Background: a ten-pole servo rotor is built on a core of 300 equal sheets, 105 mm long in all. The part wanted is that sheet, at 900,000 a year.
- Shaft: seat 21.97 mm across, bonded, with a keyway 5 mm wide whose floor lies 9.3 mm from the axis.
- Magnets: ten rows round the core, each 10 mm wide with a flat underside and 3.5 mm thick at the middle. Their outer faces lie on a 43.4 mm circle, under a thin band.
- One magnet row must be centred on the shaft's keyway, because the angle sensor is keyed to the same line.
- Torque: 12 N m peak, both ways; speed up to 5,000 rpm.
- The sheets must form a solid core before the magnets go on.

A loose key would have to run through 300 sheets, so each sheet brings its own: a stamped tongue 4.9 mm wide that reaches in to radius 9.4 mm and clears the keyway's floor by 0.1 mm. It fixes the magnets' angle as well as backing up the bond. The bore is 22 mm, which leaves 0.03 mm for adhesive.

Ten flats lie 18.2 mm from the axis, so the 3.5 mm magnets reach radius 21.7 mm. Each flat is 10.2 mm wide, between low ribs left by the 39.6 mm outside. The ribs space the magnets while their adhesive sets.

Ten 3 mm holes at radius 14.5 mm lighten the core. They sit under the magnets' middles, where the flux divides to either side and least of it crosses them.

The sheet is 0.35 mm electrical steel with bonding varnish, stamped in a progressive die.

The model, in FreeCAD:

```python
"""Rotor lamination."""

import FreeCAD as App
import Part
from FreeCAD import Vector

SHEET_T = 0.35
POLES = 10
MAGNET_W = 10
MAGNET_SEAT = 18.2
MAGNET_PLAY = 0.2
CORE_D, CORE_BORE = 39.6, 22
TONGUE_W = 4.9
TONGUE_TIP = 9.4
CORE_HOLE_D, CORE_HOLE_R = 3, 14.5

sheet = Part.makeCylinder(CORE_D / 2, SHEET_T)
sheet = sheet.cut(Part.makeCylinder(CORE_BORE / 2, SHEET_T))

tongue = Part.makeBox(CORE_BORE / 2 - TONGUE_TIP + 1, TONGUE_W, SHEET_T,
                      Vector(TONGUE_TIP, -TONGUE_W / 2, 0))
sheet = sheet.fuse(tongue).removeSplitter()

seat_w = MAGNET_W + MAGNET_PLAY
seat = Part.makeBox(5, seat_w, SHEET_T, Vector(MAGNET_SEAT, -seat_w / 2, 0))
hole = Part.makeCylinder(CORE_HOLE_D / 2, SHEET_T, Vector(CORE_HOLE_R, 0, 0))
cuts = []
for i in range(POLES):
    angle = i * 360 / POLES
    cuts.append(seat.rotated(Vector(0, 0, 0), Vector(0, 0, 1), angle))
    cuts.append(hole.rotated(Vector(0, 0, 0), Vector(0, 0, 1), angle))
sheet = sheet.cut(cuts)

result = sheet.removeSplitter()
Part.show(result)
```
